A gas-loaded cylinder relieves a robot's link arm. It swings on two pins, one at each end, and one design must serve both places: 800 a year.

- Place 1, column: a bore of 39.96 mm, 54 deep, with clear room for 40 mm more behind it. The pin stands out of the column's face on one side only.
- Place 2, link arm: a fork with a 56 mm outer lug, a 52 mm gap and a 30 mm inner lug, reamed to 40 mm.
- At both, a needle bearing with a 40 mm bore sits in the middle of a 52 mm space.
- A retaining plate lies on the outer end, with two 9 mm holes 24 mm apart; M8 screws reach 14 mm into the pin.
- Pull: 22 kN, and 37 kN at the relief pressure.

The column's place decides the strength, since the pin is held at one end only. The pull acts 26 mm from the face: 37 kN × 26 mm = 0.96 kNm, which on 40 mm gives 153 MPa. Tempered 42CrMo4 bears that with a good margin.

A length of 126 mm suits both places. In the column, 52 mm stand out and the rest fills the 54 mm bore and runs 20 mm beyond. In the fork, the pin passes the outer lug and the gap and enters the inner lug by 18 mm.

It is one plain cylinder, turned and ground to 40.02 mm, so it presses into the column and sits firmly in the bearing's ring. Chamfers of 1.5 mm lead it in. The outer end has two M8 threads, 18 mm deep and 24 mm apart, for the plate.

The part in build123d (millimetres):

```python
"""Balancer pin."""

import math
from collections import namedtuple
from build123d import *

STOCK = 3  # machining stock on castings
LEAD = 0.8  # lead-in chamfer
BREAK = 0.5
PRESS = 0.02
PITCH = {3: 0.5, 4: 0.7, 5: 0.8, 6: 1, 8: 1.25, 10: 1.5, 12: 1.75, 16: 2, 20: 2.5, 24: 3}
Holes = namedtuple("Holes", "name at spots d depth pitch through ream", defaults=(0, False, False))
Post = namedtuple("Post", "name at d depth outer")  # a spigot, cut from its end
Ledge = namedtuple("Ledge", "name at d outer height")  # the back of a flange, cut from its other side
Groove = namedtuple("Groove", "name at d width")  # in a bore, below the plane
Flat = namedtuple("Flat", "name at width height above radius", defaults=(STOCK + 3, 10))
Notch = namedtuple("Notch", "name at length depth", defaults=(2,))  # a V of 90 degrees along the plane's x axis
Mouths = namedtuple("Mouths", "name at spots d")  # of holes, countersunk to break their edges


def top(z, x=0, y=0):
    return Plane((x, y, z), x_dir=(1, 0, 0), z_dir=(0, 0, 1))


def front(x, y=0, z=0):
    return Plane((x, y, z), x_dir=(0, 1, 0), z_dir=(1, 0, 0))


def tapped(name, at, spots, size, depth, pitch=None, through=False):
    return Holes(name, at, spots, size, depth, pitch or PITCH[size], through)


def pilot_d(holes):
    return round(holes.d - holes.pitch + 0.001, 1)


def drill_depth(holes):
    return holes.depth + (0 if holes.through else 3 * holes.pitch)


def face_of(points, radius=0):
    """A closed outline; a point's third number is its own corner radius."""
    face = Face(Wire.make_polygon([p[:2] for p in points]))
    for p in points:
        if r := p[2] if len(p) > 2 else radius:
            face = face.fillet_2d(r, [min(face.vertices(), key=lambda v: math.dist((v.X, v.Y), p[:2]))])
    return face if face.normal_at().Z > 0 else -face


def oblong(width, height, radius=0, x=0, y=0):
    return face_of([(x + u * width / 2, y + v * height / 2) for u, v in ((1, 1), (-1, 1), (-1, -1), (1, -1))], radius)


def spun(profile, at=Plane.XY):
    """A half section of (radius, height) points, turned about the plane's normal."""
    return Solid.revolve(face_of(profile).moved(Plane.XZ.location), 360, Axis.Z).moved(at.location)


def turn(profile, at=Plane.XY, mode=Mode.ADD):
    revolve(face_of(profile).moved(at.location * Plane.XZ.location), Axis(at.origin, at.z_dir), mode=mode)


def hole_section(h):
    if h.through:
        return [(0, 0.5), (h.d / 2, 0.5), (h.d / 2, -h.depth - 0.5), (0, -h.depth - 0.5)]
    r, deep = pilot_d(h) / 2 if h.pitch else h.d / 2, drill_depth(h)
    thread = [(h.d / 2, -h.depth), (r, -h.depth)] if h.pitch else []
    return [(0, 0.5), (h.d / 2, 0.5), *thread, (r, -deep), (0, -deep - r * math.tan(math.radians(31)))]


def led_in(s, k):
    """The first bore of a seat has a lead-in, and so has each one under a wide shoulder."""
    return s.lead > 0 and (k == 1 or k > 1 and s.steps[k - 1][0] - s.steps[k][0] > 14)


def seat_section(s):
    points, level = [(0, s.above)], s.above
    for k, (d, depth) in enumerate(s.steps):
        points += [(d / 2 + s.lead, level), (d / 2, level - s.lead)] if led_in(s, k) else [(d / 2, level)]
        level = -depth
        points.append((d / 2, level))
    return [p for p, q in zip(points, points[1:] + [(0, level)]) if math.dist(p, q) > 1e-6] + [(0, level)]


def cutters(f):
    if isinstance(f, Flat):
        return [Solid.extrude(oblong(f.width, f.height, f.radius), (0, 0, f.above)).moved(f.at.location)]
    if isinstance(f, Notch):
        return [Solid.extrude(face_of([(0, -f.depth), (f.depth + 1, 1), (-f.depth - 1, 1)]).moved(front(-f.length / 2).location), (f.length, 0, 0)).moved(f.at.location)]
    if isinstance(f, Post):
        return [spun([(f.d / 2 - LEAD - 1, 1), (f.d / 2, -LEAD), (f.d / 2, -f.depth), (f.outer / 2, -f.depth), (f.outer / 2, 1)], f.at)]
    if isinstance(f, Groove):
        return [spun([(0, 0), (f.d / 2, 0), (f.d / 2, -f.width), (0, -f.width)], f.at)]
    if isinstance(f, Ledge):
        return [spun([(f.d / 2, 0), (f.outer / 2, 0), (f.outer / 2, f.height), (f.d / 2, f.height)], f.at)]
    if isinstance(f, Mouths):
        tool = spun([(0, 1), (f.d / 2 + BREAK + 1, 1), (f.d / 2 - 1, -BREAK - 1), (0, -BREAK - 1)])
    else:
        tool = spun(hole_section(f) if isinstance(f, Holes) else seat_section(f))
    return [tool.moved(f.at.location * Pos(x, y)) for x, y in f.spots]


def machine(*features):
    """Cuts the faces and seats, then the holes."""
    for drilled in (False, True):
        if tools := [tool for f in features if isinstance(f, Holes) == drilled for tool in cutters(f)]:
            add(tools, mode=Mode.SUBTRACT)


CORD_GROOVE = (3.3, 1.9)
PIN_SIZE = 40
SHAFT_GROOVE = (16.2, 1.1)
IDLER_GROOVE = (37, 1.6)
Round = namedtuple("Round", "outer inner edge", defaults=(None, 0.5))


def contour(steps, edge, sign):
    """The (radius, z) outline of a stepped shaft (sign 1) or bore (sign -1), with its free edges broken."""
    z, points = steps[0], []
    sizes, ends = [d for d, _ in steps[1:]], [steps[0], *(end for _, end in steps[1:])]
    edges = [{CORD_GROOVE[0]: 0.2, SHAFT_GROOVE[1]: 0, IDLER_GROOVE[1]: 0}.get(round(b - a, 2), edge) for a, b in zip(ends, ends[1:])]  # grooves for rings keep their edges
    for k, (d, end) in enumerate(steps[1:]):
        r = d / 2
        first, last = ((min(edges[j], abs(d - sizes[j]) / 2) * (sign * (d - sizes[j]) > 0.2) if 0 <= j < len(sizes) else edge) * (d > 0) for j in (k - 1, k + 1))
        points += [(r - sign * first, z), (r, z + first), (r, end - last), (r - sign * last, end)]
        z = end
    return [p for p, q in zip(points, [None, *points]) if q is None or math.dist(p, q) > 1e-6]


def half_section(shape):
    outer = contour(shape.outer, shape.edge, 1)
    inner = contour(shape.inner, shape.edge, -1) if shape.inner else [(0, outer[0][1]), (0, outer[-1][1])]
    return outer + inner[::-1]


PIN_L, PIN_HOLES = 126, [(0, 12), (0, -12)]
BALANCER_PIN = Round([-PIN_L, (PIN_SIZE + PRESS, 0)], None, 1.5)
BALANCER_PIN_CUTS = [tapped("plate screws", top(0), PIN_HOLES, 8, 18)]

with BuildPart() as pin:
    turn(half_section(BALANCER_PIN))
    machine(*BALANCER_PIN_CUTS)

result = pin.part
```
